- Encloses the ceramic-fibre insulation of a small upright tube furnace, and keeps fibres and fingers out of each other's way.
- The insulation is a cylinder 130 mm across and 200 mm high.
- It stands between two flat steel plates, 150 mm square, whose faces are 200 mm apart. Four posts set that distance and carry the load.
- The posts are 10 mm thick and stand on a 130 mm square about the same axis. Two 5 mm pins reach 18 mm down through the upper plate, 80 mm from the axis, so there is room up to 77 mm from the axis.
- The winding inside reaches 950 °C; the insulation's skin is expected at 80 °C.
- The shell must be joined to the earthed lower plate.
- 250 a year, without special tooling.

The posts carry the furnace, so the shell only has to enclose. A sheet of 0.8 mm is enough. It is stainless 304, which needs no paint on a surface at 80 °C.

The blank is cut flat, rolled and welded along one seam. That needs no tooling of its own, and a plain cylinder without flanges keeps the rolling simple.

The bore is 130.4 mm, so the shell slips over the insulation with 0.2 mm a side. The outside is 132 mm, which leaves about 21 mm to the posts and 11 mm to the pins.

It is 199.6 mm long, 0.4 mm less than the gap between the plates. Warming by 60 °C lengthens it by 200 x 17e-6 x 60 = 0.2 mm, so it never pushes the plates off their posts. The plain lower edge can be welded to the earthed plate.

CAD program (build123d, mm):

```python
"""Furnace shell."""

from build123d import *

HEATER = (130, 200)


def outline(points, plane=Plane.XY, r=0, inset=0):
    """A polygon on a plane, moved in by inset, with its corners rounded."""
    turn = sum(a[0] * b[1] - a[1] * b[0] for a, b in zip(points, points[1:] + points[:1]))
    with BuildSketch(plane) as sketch:
        Polygon(*(points if turn > 0 else points[::-1]), align=None)
        if inset:
            offset(amount=-inset, kind=Kind.INTERSECTION)
        if r:
            fillet(sketch.vertices(), r)
    return sketch.sketch


def rectangle(xs, ys):
    return [(xs[0], ys[0]), (xs[1], ys[0]), (xs[1], ys[1]), (xs[0], ys[1])]


def spin(profile, mode=Mode.ADD):
    """Revolves a list of (radius, z) about the z axis."""
    revolve(outline(profile, Plane.XZ), Axis.Z, mode=mode)


def tube_profile(bore, outside, z0, z1, edge=0):
    """The section of a plain ring, with its outer edges chamfered."""
    a, b = bore / 2, outside / 2
    return [(a, z0), (b - edge, z0), (b, z0 + edge), (b, z1 - edge), (b - edge, z1), (a, z1)] if edge else rectangle((a, b), (z0, z1))


with BuildPart() as part:
    spin(tube_profile(HEATER[0] + 0.4, HEATER[0] + 2, 0, HEATER[1] - 0.4))

result = part.part
```
